Two hundred a year are needed of a stiffener for a mobile robot's welded steel frame. It lies on a 4.76 mm floor plate between two upright posts of 25.4 mm square tube, whose facing sides are 229.6 mm apart. Beside it a steering motor, 60 mm square, stands with its axis 52 mm outboard of the posts' centre line and 125.3 mm from the rear post's face. Two short 25.4 mm square tubes butt against its outboard side, centred 79.6 and 171 mm from that face, and bring in the wheel's moment of 86 N m. Level with the motor's axis, a cable's rubber grommet, 21 mm across, sits in the plate 24.5 mm inboard of the posts' centre line. Over the last 25 mm before the front post, an electronic breaker's case begins 20 mm outboard of that line. Keep within 20 mm of the line outboard and 14 mm inboard. It works indoors.

The moment arrives from the side through two short tubes and has to reach both posts and the plate, so the piece must resist bending and twist together. A closed square tube does both; an angle or a flat bar would twist easily.

I use the posts' own size, 25.4 mm square with a 3.175 mm wall, so all the faces meet flush for welding and one square tube serves both. Its section modulus is about 1,700 mm³. If one beam took the whole 86 N m in bending, the stress would be 86,000 / 1,700 = 51 MPa, low for S235 even beside a weld.

With a half width of 12.7 mm it leaves 9.3 mm to the motor, 7.3 mm to the breaker and 1.3 mm to the grommet, so the weld along the plate is interrupted beside the grommet. It is sawn square to 229.6 mm, which fills the gap between the posts. It has no holes, so the saw is the only machine it needs before welding and paint.

The model, in CadQuery:

```python
"""Front beam, drawn upright: z runs along the tube from its end at the rear post's face, and x = y = 0 is its middle."""

import cadquery as cq

TUBE = 25.4
TUBE_WALL = 3.175
TUBE_R = 4
PORTALS = (-333, -130, 130, 385)

size = TUBE
length = PORTALS[3] - PORTALS[2] - TUBE
bore = size - 2 * TUBE_WALL

tube = cq.Workplane("XY").rect(size, size).extrude(length).edges("|Z").fillet(TUBE_R)
inside = cq.Workplane("XY").rect(bore, bore).extrude(length).edges("|Z").fillet(TUBE_R - TUBE_WALL)

result = tube.cut(inside)
```
